The robot hangs on the wall as a shallow box behind a 290 x 290 mm face board. This piece closes the underside and carries the supply inlet. Measure from its left end (seen from the room), its outer face and the box's back edge.

- Face board: 12 thick, front face 53 from the back edge, with a rebate 4 deep and 9 wide along its rear edge for this piece.
- Side rails: 9 thick, flush with the box's sides; their ends stop 5 above the outer face.
- Inlet plate: 96 x 34, lies on the inside, centred 220 from the left end and 20.5 from the back edge. Four M3 screws on 86 x 20. Its switch, fuse cap and socket cover 63 x 15 and stand up to 7 out; they must not project from the box.
- Two 8 mm rubber buffers stick to the back edge.

Dry gallery, visible from below. One a year.

The inlet's fuse cap sets the least thickness: it stands 7 mm out and must stay inside. Birch plywood 9 mm thick hides it by 2 mm, fills the face board's rebate and gives the 8 mm buffers a full landing. The rail is routed, then painted with the box.

It is 290 long and 45 wide: 53 of depth, less the 12 mm board, plus 4 in the rebate. At each end a rebate 9 wide and 4 deep takes a side rail and leaves 5 mm outside it, so the corner locates itself while the glue sets.

The window is 72 x 22 with 4 mm corners, which clears the 63 x 15 of fittings by at least 3.5 mm all round. The four 3.2 mm screw holes are countersunk from outside to 6.7 mm, so the heads lie flush. Between window and holes 5.8 mm of wood remains, and 4 mm at the countersinks.

The part in CadQuery (millimetres):

```python
"""Bottom rail, with the middle of its outer face at the origin and its inside up.

Seen from the room, its left end lies at x = -145; the box's back edge lies at y = 22.5.
"""

import cadquery as cq

BOARD = 290
FACE_T = 12
BOX_DEPTH = 53
RAIL_T = 9
REBATE = 4  # depth of all rebates
RAIL_W = BOX_DEPTH - FACE_T + REBATE
M3_CLEAR = 3.2
INLET_U, INLET_H = 220, -(BOX_DEPTH + FACE_T) / 2
INLET_WINDOW, INLET_WINDOW_R = (72, 22), 4
INLET_SCREWS = [(x, y) for x in (-43, 43) for y in (-10, 10)]
INLET_SCREW_HEAD = 6.7
INLET_X, INLET_Y = INLET_U - BOARD / 2, -BOX_DEPTH + RAIL_W / 2 - INLET_H


def make_top_rail():
    return (
        cq.Workplane("XY")
        .box(BOARD, RAIL_W, RAIL_T, centered=(True, True, False))
        .faces(">Z")
        .workplane(origin=(0, 0, 0))
        .rarray(BOARD - RAIL_T, 1, 2, 1)
        .rect(RAIL_T, RAIL_W)
        .cutBlind(-REBATE)
    )


blank = make_top_rail()

# window for the supply inlet
window = (
    cq.Workplane("XY", origin=(INLET_X, INLET_Y, 0))
    .box(*INLET_WINDOW, RAIL_T, centered=(True, True, False))
    .edges("|Z")
    .fillet(INLET_WINDOW_R)
)

outer_face = cq.Plane(origin=(INLET_X, INLET_Y, 0), xDir=(1, 0, 0), normal=(0, 0, -1))
rail = (
    blank.cut(window)
    .copyWorkplane(cq.Workplane(outer_face))
    .pushPoints(INLET_SCREWS)
    .cskHole(M3_CLEAR, INLET_SCREW_HEAD, 90)
)

result = rail
```
